The machine comes with a fixture for a 30 kg cylinder block: a pallet below, a deck above it, and four posts between. I'd like you to do the post.

With the pallet's top as datum, the deck's underside is at 68 mm. An M6 screw comes up through the pallet and reaches 10 mm into the post. Another comes down through the deck and reaches 13 mm. Both lie on the post's axis, which is 14.5 mm from the deck's nearest edge.

Block, deck and rests together weigh about 34 kg. An operator may set the block down on one corner first, which puts about 300 N on one post. While the block is scanned, the probe pushes sideways with up to 3 N. The deck should then move by far less than the machine's fixed error of 1.2 micrometres. The pallet is carried by hand. At four per fixture, that makes 600 posts a year.

Stiffness decides the diameter here, not strength. Clamped at both ends, a round aluminium post of 15.875 has a sideways stiffness of 12 x 69,000 x 3,118 / 68³ = 8,200 N/mm. Four of them give way by 3 / 32,800 mm, or 0.09 micrometres. Posts of 10 mm would give 0.6, half of the machine's fixed error.

Even 300 N on one post is only 300 / 170 mm² = 1.8 N/mm² beside the thread, so aluminium is strong enough, and it keeps the pallet light to carry.

The bar is used at the diameter at which it is sold. Only the ends are faced, to 68 long, since four posts of unequal length would twist the deck. Each end has an M6 thread 18 deep, more than either screw needs. Both ends are alike, so the post can't be fitted the wrong way up.

CAD program (OpenSCAD, mm):

```openscad
// Deck post. z = 0 is the pallet's underside, so the pallet's top, the brief's datum, is at z = 18.

$fn = 96;

POST = 15.875;  // diameter of the round bar
PALLET = [330, 545, 18];
DECK_Z = [86, 100];
eps = 0.01;

// A cylinder along the z axis.
module rod(d, span) {
    translate([0, 0, span[0]])
        cylinder(d = d, h = span[1] - span[0]);
}

difference() {
    rod(POST, [PALLET[2], DECK_Z[0]]);
    // M6
    rod(6, [PALLET[2] - eps, PALLET[2] + 18]);
    rod(6, [DECK_Z[0] - 18, DECK_Z[0] + eps]);
}
```
